The nose of a cat toy runs on a small plastic roller in a plastic fork. You design its axle.

The fork is 6.0 mm across the outside of its cheeks, and the slot between them is about 3.1 mm wide at the axle. The holes in the cheeks will be made to suit your pin. The roller's bore is 1.2 mm and its hub 2.8 mm long; it turns on the pin, which must not turn or wander.

A cat may put its whole weight right over the nose: 50 N on the roller. The nose sweeps up hair from the floor, so nothing should stand out beyond the cheeks. It goes in from one side, once, with a hand press. 200,000 a year.

At 200,000 a year a headed wire pin costs little, so this is cold headed from 23MnB4. The shank is 1 mm, which leaves the roller 0.2 mm of play.

The 50 N load sets the material. Shear is small, 25 N / 0.785 mm² = 32 MPa. Bending between the middles of the cheeks is about 39 N mm / 0.098 mm³, or roughly 400 MPa. That is high for unhardened wire, so the first samples should be loaded to 50 N.

A knurl under the head holds the pin in one cheek, and the plain end slips into the other, so only one side is pressed. The head is 1.7 mm across and just 0.3 mm high, to sink into its cheek. Head and shank together are 6.0 mm long and end flush. A 0.25 mm point finds the far hole.

The model, in OpenSCAD:

```openscad
// Roller pin.

$fn = 96;

FORK_W = 6;
ROLLER_PIN_HEAD = [1.7, 0.3];
PIN_POINT = 0.25;
PIN_D = 1;

// head and shank: diameter and length; the shank goes downward from z = 0.
module headed_pin(head, shank) {
    // Knurled only under the head, within the first cheek, but drawn smooth
    rotate_extrude()
        polygon([
            [0, -shank[1]],
            [shank[0] / 2 - PIN_POINT, -shank[1]],
            [shank[0] / 2, -shank[1] + PIN_POINT],
            [shank[0] / 2, 0],
            [head[0] / 2, 0],
            [head[0] / 2, head[1]],
            [0, head[1]]
        ]);
}

headed_pin(ROLLER_PIN_HEAD, [PIN_D, FORK_W - ROLLER_PIN_HEAD[1]]);
```
